Top cover of a countertop cooking robot, over mains parts. Datum: bench under the hob's middle; x right, y rearward, z up, mm.

- Deck top z 100; front panel sloping 35° from y −209.
- Chassis outside: x −168.4 to 363.4, y −297.5 to 198.4, from z 20.
- Its M3 threads: sides y −250/170, front x −60/255, all z 28; rear x −110/80/320, z 91; under deck x 237, y −130/−10/110.
- Glass hob disc, 305.
- Two 10 mm pillars at x 255.3 sweep y −141 to 149.
- Lid drive: motor 29 at (0, 174); M4 at (±31, 160/188); leads 8 at (27.5, 174).
- Tipper: M3 at x 161/181, y 32/82; leads 14 at (171, 96).
- Earth stud M4 at (215, −75).
- Panel, distances down the slope: keys and display x −98 to 109, 16 to 98; board standoffs 4.2 at x −105.5/116.5, 27/87; stop button 16 at (160, 80).
- Air outlet at right.
- Wiped wet; 600 a year.

Steam and wet cloths call for 304. At 600 a year I laser-cut and fold it from 1.2 mm sheet, which needs no press tool. Slope, short nose and a 15 mm rear lip fold down from the deck, as do both sides. The corner seams are welded, so nothing leaks in there.

The walls leave 0.4 mm a side to the chassis, and the M3 screws into it get 4.2 mm holes. Together these take up folding errors.

The hob opening is 270 mm, which leaves a ledge 17.5 mm wide under the glass for its adhesive. The pillar slot is 14 × 304 mm: 2 mm clear all round a pillar, also at both ends of its travel. The motor hole is 30 mm.

One window serves keys and display. Two groups of five slots, each 6 mm high, let air out at the right.

CAD program (CadQuery, mm):

```python
"""Shell. Deck with its sides, rear lip and sloping front; the corner seams are welded and brushed."""

from math import cos, radians, sin, tan
import cadquery as cq

DECK, FOOT = 100, 20  # height of the feet
LEFT, REAR, BROW = -170, 200, -209
RIGHT = 365
SLOPE, SLOPE_LENGTH = 35, 110
NOSE_Y, NOSE_Z = BROW - SLOPE_LENGTH * cos(radians(SLOPE)), DECK - SLOPE_LENGTH * sin(radians(SLOPE))
THIN = 1.2
PLATE = 2.5
REAR_LIP, SEAM = 15, 0.2
SHELL_FIT = 0.4
SHELL_HOLE = 4.2
WALL_R, WALL_F, WALL_B = (face + way * (THIN + SHELL_FIT) for face, way in ((RIGHT, -1), (NOSE_Y, 1), (REAR, -1)))  # outside of the chassis
STANDOFF_D = 4.2
M3_CLEAR = 3.4
M4_CLEAR = 4.5
SIDE_SCREWS = [(-250, 28), (170, 28)]  # y, z
FRONT_SCREWS, REAR_SCREWS = [(-60, 28), (255, 28)], [(-110, 91), (80, 91), (320, 91)]  # x, z
HOB_HOLE = 270
PARTITION_X = 245
DECK_SCREWS = [(PARTITION_X - 8, y) for y in (-130, -10, 110)]
WINDOW_X, WINDOW_Y = (-98, 109), (-98, -16)
KEY_BOARD_AT = (5.5, -57)
KEY_BOARD_HOLES = [(x, y) for x in (-111, 111) for y in (-30, 30)]
STOP_AT = (160, -80)
STOP_HOLE = 16.2
VENT = 6
VENT_PITCH = 9
SIDE_VENTS = [(-145, 60), (80, 60)]
SHELL_EARTH = (215, -75)
HINGE_Y = 174
LID_MOTOR_D = 29
FOOT_SCREWS = [(31, -14), (31, 14)]
SENSOR_HOLE = (27.5, 0)
SENSOR_DUCT = 8
TIP_X = 171
TIP_Z = 163
STATION = 4
CASE_FEET = [(x, y) for x in (-10, 10) for y in (32, 82)]
CASE_DUCT = (0, 96)
DUCT_D = 14
LEVER_REACH = 16
MAGNET_L = 22
CUSHION_T, MAGNET_GAP = 1, 0.8  # the boxes slide past at this gap; switched on, each magnet draws itself across it
MAGNET_BACK = LEVER_REACH + PLATE + CUSHION_T
TRAY_FLOOR = 110.7
DRAFT = 1.5
BOX_L = 126
BOX_H = 91
BOX_X = round(TIP_X + MAGNET_BACK + MAGNET_L + MAGNET_GAP - (TRAY_FLOOR + BOX_H - TIP_Z) * tan(radians(DRAFT)), 1)
BOX_Y = {"wide": 103, "narrow": 28}
ROW_X, ROW_Y, TRAVEL = BOX_X + BOX_L / 2, STATION - BOX_Y["narrow"], (-87, 143)
PILLAR_D = 10
PILLAR_X = -20
PILLAR_Y = 30
SLOT_AT, SLOT = (ROW_X + PILLAR_X, ROW_Y + sum(TRAVEL) / 2), (TRAVEL[1] - TRAVEL[0] + 2 * PILLAR_Y + PILLAR_D + 4, PILLAR_D + 4)
PANEL = cq.Plane(origin=(0, BROW, DECK), xDir=(1, 0, 0), normal=(0, -sin(radians(SLOPE)), cos(radians(SLOPE))))


def shifted(points, by):
    return [(u + by[0], v + by[1]) for u, v in points]


def folded(base, length, bends, outer, inner):
    """A folded sheet between its outer and inner corners; bends have the inside radius THIN."""
    skin = base.polyline(outer).close().extrude(length).edges(bends).fillet(2 * THIN)
    core = base.polyline(inner).close().extrude(length).edges(bends).fillet(THIN)
    return skin.cut(core)


HINGE_SCREWS = [(way * x, HINGE_Y + y) for way in (-1, 1) for x, y in FOOT_SCREWS]

bend, left, right = 2 * THIN, LEFT + THIN, RIGHT - THIN

# front, slope, deck and rear lip
front = folded(
    cq.Workplane("YZ", origin=(left + SEAM, 0, 0)),
    right - left - 2 * SEAM,
    "|X and (not <Z)",
    [(NOSE_Y, FOOT), (NOSE_Y, NOSE_Z), (BROW, DECK), (REAR, DECK), (REAR, FOOT)],
    [
        (NOSE_Y + THIN, FOOT),
        (NOSE_Y + THIN, NOSE_Z - THIN * tan(radians(90 - SLOPE) / 2)),
        (BROW + THIN * tan(radians(SLOPE) / 2), DECK - THIN),
        (REAR - THIN, DECK - THIN),
        (REAR - THIN, FOOT),
    ],
)
below_lip = cq.Workplane("XY").box(RIGHT - LEFT, 4 * THIN, DECK - REAR_LIP, centered=False).translate((LEFT, REAR - 2 * THIN, 0))
corners = (LEFT + bend - 4, RIGHT - bend + 4)
deck_corners = (
    cq.Workplane("XY", origin=(0, (BROW + REAR - 1) / 2, DECK - 4))
    .pushPoints([(x, 0) for x in corners])
    .rect(8, REAR - BROW + 3)
    .extrude(5)
)
slope_corners = cq.Workplane(PANEL).pushPoints([(x, -2) for x in corners]).rect(8, 4).extrude(-bend)
front = front.cut(below_lip).cut(deck_corners).cut(slope_corners)

# deck folded down into the sides
top = folded(
    cq.Workplane("XZ", origin=(0, REAR - bend - 1, 0)),
    REAR - bend - 1 - (BROW + 2),
    "|Y and (not <Z)",
    [(LEFT, FOOT), (LEFT, DECK), (RIGHT, DECK), (RIGHT, FOOT)],
    [(left, FOOT), (left, DECK - THIN), (right, DECK - THIN), (right, FOOT)],
)
side = (
    cq.Workplane("YZ", origin=(LEFT, 0, 0))
    .polyline([(NOSE_Y, FOOT), (REAR, FOOT), (REAR, DECK - bend), (BROW - bend / tan(radians(SLOPE)), DECK - bend), (NOSE_Y, NOSE_Z)])
    .close()
    .extrude(THIN)
    .edges("|X").edges("<Y").edges(">Z")
    .fillet(2)
)
part = front.union(top).union(side).union(side.translate((right - LEFT, 0, 0)))

# openings in the deck
part = (
    part.copyWorkplane(cq.Workplane("XY", origin=(0, 0, DECK)))
    .pushPoints([(0, 0)]).hole(HOB_HOLE, THIN)
    .pushPoints([SLOT_AT]).slot2D(*SLOT, 90).cutBlind(-THIN)
    .pushPoints([(0, HINGE_Y)]).hole(LID_MOTOR_D + 1, THIN)
    .pushPoints(HINGE_SCREWS).hole(M4_CLEAR, THIN)
    .pushPoints(shifted([SENSOR_HOLE], (0, HINGE_Y))).hole(SENSOR_DUCT, THIN)
    .pushPoints(shifted(CASE_FEET, (TIP_X, 0))).hole(M3_CLEAR, THIN)
    .pushPoints(shifted([CASE_DUCT], (TIP_X, 0))).hole(DUCT_D, THIN)
    .pushPoints(DECK_SCREWS).hole(SHELL_HOLE, THIN)
    .pushPoints([SHELL_EARTH]).hole(4, THIN)
)

# openings in the slope
window = cq.Sketch().rect(WINDOW_X[1] - WINDOW_X[0], WINDOW_Y[1] - WINDOW_Y[0]).vertices().fillet(3)
part = (
    part.copyWorkplane(cq.Workplane(PANEL))
    .pushPoints([(sum(WINDOW_X) / 2, sum(WINDOW_Y) / 2)]).placeSketch(window).cutBlind(-THIN)
    .pushPoints([STOP_AT]).hole(STOP_HOLE, THIN)
    .pushPoints(shifted(KEY_BOARD_HOLES, KEY_BOARD_AT)).hole(STANDOFF_D, THIN)
)

# openings in the sides, the front and the rear lip
part = (
    part.copyWorkplane(cq.Workplane("YZ", origin=(RIGHT, 0, 0)))
    .pushPoints([(y, z + VENT_PITCH * k) for y, z in SIDE_VENTS for k in range(-2, 3)])
    .slot2D(110, VENT).cutBlind(WALL_R - RIGHT)
    .pushPoints(SIDE_SCREWS).hole(SHELL_HOLE, RIGHT - LEFT)
    .copyWorkplane(cq.Workplane("XZ", origin=(0, NOSE_Y, 0)))
    .pushPoints(FRONT_SCREWS).hole(SHELL_HOLE, WALL_F - NOSE_Y)
    .copyWorkplane(cq.Workplane("XZ", origin=(0, WALL_B, 0)))
    .pushPoints(REAR_SCREWS).hole(SHELL_HOLE, REAR - WALL_B)
)

result = part
```
